Customers bolt their grippers and torches to this piece, the last one on a robot arm. The tool side follows ISO 9409-1-40-4-M6: four M6 on 40 mm, a 25 H7 recess and a 6 H7 dowel hole. Tools weigh up to 6 kg and get changed often.

Zero is the output face of the last reducer: 45 mm across, 20 mm pilot bore 3 deep, eight M3 on 34 mm starting at 22.5°, and a 3 mm dowel on that circle, opposite the tool's. Peak torque is 23 N·m.

The wrist's centre is 77 mm behind zero. An air nozzle runs past it at 98 mm, so the bare rim must sweep inside that as the wrist tilts. A tool would reach the nozzle, so with one on, the controller limits the tilt on that side. To set the joint's zero, a gauge with a 3 mm prong has to find the rim. We make 60 a year.

Two hole patterns, on 40 and 34 mm, have to share one small disc. Turned by 22.5° against each other, the M6 threads and the M3 counterbores keep about 1.8 mm between them. Walls that thin, and threads that are used at every tool change, call for steel, so I turn it from C45 bar and black it against rust.

It is 50 mm across and 10 thick. The rim then sweeps √(87² + 25²) = 90.5 mm and passes the nozzle by 7.5. The M6 threads get the full 10 mm.

The M3 heads sink 3.5 mm, below the tool's face. At peak torque each screw carries 23 / (8 × 0.017) = 170 N. A 20 mm spigot, 2 mm high, centres the flange on the reducer.

The tool's recess is 6 mm deep, which leaves 6 mm of floor over the spigot. A 3 mm reamed hole in the rim takes the gauge.

The model, in build123d:

```python
"""Tool flange. z = 0 is the wrist's centre, and z points to the tool; the reducer's output face, the brief's zero, lies at z = 77."""

import math
from typing import NamedTuple
from build123d import *

class Holes(NamedTuple):
    """A pattern of holes, drilled into the face `plane`."""
    plane: Plane
    points: list
    d: float
    depth: float
    kind: str = "through"  # through, blind, reamed, tapped or tapped through
    sink: float = 0  # diameter of a countersink
    recess: tuple = ()  # diameter and depth of a counterbore
    fine: float = 0  # pitch of a fine thread


PITCH = {2: 0.4, 3: 0.5, 4: 0.7, 5: 0.8, 6: 1, 8: 1.25, 10: 1.5, 12: 1.75}  # ISO coarse
CLEAR = {3: 3.4, 4: 4.5, 5: 5.5, 6: 6.6, 8: 9, 10: 11, 12: 13.5}
BELOW = (Align.CENTER, Align.CENTER, Align.MAX)
WAYS = {"+X": (1, 0, 0), "-X": (-1, 0, 0), "+Y": (0, 1, 0), "-Y": (0, -1, 0), "+Z": (0, 0, 1), "-Z": (0, 0, -1)}


def facing(way, at, centre=(0, 0, 0)):
    """The plane that looks along `way` at that coordinate. Its x is X, or Y if it looks along X."""
    origin = [at if axis == way[1] else value for axis, value in zip("XYZ", centre)]
    return Plane(origin, x_dir=(0, 1, 0) if way[1] == "X" else (1, 0, 0), z_dir=WAYS[way])


def polar(r, angle):
    return r * math.cos(math.radians(angle)), r * math.sin(math.radians(angle))


def ring(circle, count, start=0):
    return [polar(circle / 2, start + 360 * k / count) for k in range(count)]


def pitch_of(holes):
    return holes.fine or PITCH[holes.d]


def drill(*patterns):
    for holes in patterns:
        with Locations(*[holes.plane.location * Pos(x, y) for x, y in holes.points]):
            Cylinder(holes.d / 2, holes.depth, align=BELOW, mode=Mode.SUBTRACT)
            if holes.kind == "tapped":  # the drill goes three pitches past the thread
                Cylinder(round(holes.d - pitch_of(holes), 1) / 2, holes.depth + 3 * pitch_of(holes), align=BELOW, mode=Mode.SUBTRACT)
            if holes.recess:
                Cylinder(holes.recess[0] / 2, holes.recess[1], align=BELOW, mode=Mode.SUBTRACT)
            if holes.sink:
                Cone(holes.d / 2, holes.sink / 2, (holes.sink - holes.d) / 2, align=BELOW, mode=Mode.SUBTRACT)


def chamfered(profile):
    """The corners of a turned profile, (r, z); a third number is a chamfer on that corner."""
    points = []
    for before, corner, after in zip([profile[-1], *profile], profile, [*profile[1:], profile[0]]):
        for other in (before, after) if len(corner) == 3 else ():
            share = corner[2] / math.dist(corner[:2], other[:2])
            points.append(tuple(a + (b - a) * share for a, b in zip(corner[:2], other)))
        if len(corner) == 2:
            points.append(corner)
    return points


def outline(plane, points, radius=0):
    """A polygon on a plane, with rounded corners."""
    turn = sum(a[0] * b[1] - a[1] * b[0] for a, b in zip(points, [*points[1:], points[0]]))
    with BuildSketch(plane) as sketch:
        Polygon(*(points if turn > 0 else points[::-1]), align=None)
        if radius:
            fillet(sketch.vertices(), radius)
    return sketch.sketch


def spin(profile, plane=Plane.XY, mode=Mode.ADD):
    """Revolves a profile about the normal of a plane."""
    section = Plane(plane.origin, x_dir=plane.x_dir, z_dir=-plane.y_dir)
    revolve(outline(section, chamfered(profile)), Axis(plane.origin, plane.z_dir), mode=mode)


def turned(profile, *patterns):
    with BuildPart() as piece:
        spin(profile)
        drill(*patterns)
    return piece.part


FLANGE_REACH = 87  # the wrist's centre to the tool's face
FIT = 0.04
FLANGE_OUTPUT = FLANGE_REACH - 10
FLANGE_OUTPUT_SCREWS = ring(34, 8, 22.5)
TOOL_PILOT = 20
FLANGE_ZERO_PIN = 3  # a two-pronged gauge enters the tool flange's rim and the tilt housing's
FLANGE_DOWEL, FLANGE_DOWEL_AT = (3, 8), ring(34, 1, -90)
TOOL_FLANGE_D, TOOL_CIRCLE, TOOL_RECESS = 50, 40, (25, 6)  # ISO 9409-1-40-4-M6
TOOL_FLANGE_PROFILE = [(0, FLANGE_OUTPUT - 2), ((TOOL_PILOT - FIT) / 2, FLANGE_OUTPUT - 2, 0.3), ((TOOL_PILOT - FIT) / 2, FLANGE_OUTPUT), (TOOL_FLANGE_D / 2, FLANGE_OUTPUT),
                       (TOOL_FLANGE_D / 2, FLANGE_REACH, 0.5), (TOOL_RECESS[0] / 2, FLANGE_REACH, 0.3), (TOOL_RECESS[0] / 2, FLANGE_REACH - TOOL_RECESS[1]), (0, FLANGE_REACH - TOOL_RECESS[1])]
TOOL_FLANGE_HOLES = Holes(facing("+Z", FLANGE_REACH), FLANGE_OUTPUT_SCREWS, CLEAR[3], FLANGE_REACH - FLANGE_OUTPUT, recess=(6, 3.5))
TOOL_FIXINGS = [Holes(facing("+Z", FLANGE_REACH), ring(TOOL_CIRCLE, 4, 45), 6, FLANGE_REACH - FLANGE_OUTPUT, "tapped through"),
                Holes(facing("+Z", FLANGE_REACH), [polar(TOOL_CIRCLE / 2, 90)], 6, FLANGE_REACH - FLANGE_OUTPUT, "reamed"),
                Holes(facing("+Z", FLANGE_REACH), FLANGE_DOWEL_AT, FLANGE_DOWEL[0] - 0.02, FLANGE_REACH - FLANGE_OUTPUT, "reamed")]
TOOL_ZERO = Holes(facing("-X", -TOOL_FLANGE_D / 2), [(0, -(FLANGE_OUTPUT + FLANGE_REACH) / 2)], FLANGE_ZERO_PIN, 5, "reamed")

result = turned(TOOL_FLANGE_PROFILE, TOOL_FLANGE_HOLES, *TOOL_FIXINGS, TOOL_ZERO)
```
